Thirteen leads and air tubes, 16 mm across together, rise through the hollow base reducer of a robot. Its input shaft spins round them at up to 4,500 rpm. A guard must keep the two apart. Heights are from the guard's seat, downward.

- Seat: a steel flange with a 28 mm bore, 8.5 deep, and a recess above it, 35.5 mm across.
- The shoulder closes that recess 2 mm above the seat, with a 30 mm hole for the leads.
- Spinning shaft: bore 29 mm, from 9.5 down; a pulley on it ends at 77, and the heads of the six screws under that, which spin too, at 80.
- The guard turns with the shoulder, ±170°, and the leads twist and rub inside it.
- Yearly need: 300.

The leads rub on this part all its life, so it is acetal, which is smooth and needs no grease. It is turned and drilled from bar.

The tube is 27.4 mm outside, 0.8 mm clear of the spinning shaft all round. A 1.2 mm wall leaves a 25 mm bore, so the 16 mm bundle lies loose and can twist. It runs 82.5 mm down from the seat, 5.5 mm beyond the pulley and 2.5 mm beyond its screw heads, so no lead can touch a moving edge as it enters.

At the top, 8 mm of the outside is 28.08 mm and presses lightly into the steel flange. That grip only has to hold until the shoulder is fitted. Then the tube's own flange, 35 mm across and 2 thick, is shut in under the 30 mm hole and can't rise. The upper mouth is broken by 1 mm and the lower one by 0.4, so that neither cuts the leads.

The part in CadQuery (millimetres):

```python
"""J1 guard tube."""

import cadquery as cq

PRESS = 0.08
SHOULDER_UNDER = 196
J1_SEAT = 165
PILOT_DEPTH = 2.5
HOLLOW_25_OUT, HOLLOW_25_BORE = 21, 29
TUBE_WALL, TUBE_GAP, TUBE_LIP, TUBE_FLANGE = 1.2, 0.8, 3, 2
J1_TUBE_END = 114
J1_OUTPUT = J1_SEAT + HOLLOW_25_OUT
J1_FLANGE_T = SHOULDER_UNDER - J1_OUTPUT

# Keeps the harness off a hollow reducer's fast input shaft. J1's is shut in by the yoke.
r = HOLLOW_25_BORE / 2 - TUBE_GAP
lip = HOLLOW_25_BORE / 2 + TUBE_LIP
seat = (HOLLOW_25_BORE - 1) / 2
bore = r - TUBE_WALL
length, grip = SHOULDER_UNDER + PILOT_DEPTH - TUBE_FLANGE - J1_TUBE_END, J1_FLANGE_T - 2

profile = [
    (bore, -length + 0.4),
    (bore + 0.4, -length),
    (r - 0.3, -length),
    (r, -length + 0.3),
    (r, -grip - 0.5),
    (seat + PRESS / 2, -grip),
    (seat + PRESS / 2, 0),
    (lip, 0),
    (lip, TUBE_FLANGE),
    (bore + 1, TUBE_FLANGE),
    (bore, TUBE_FLANGE - 1),
]

result = cq.Workplane("XZ").polyline(profile).close().revolve(360, (0, 0, 0), (0, 1, 0))
```
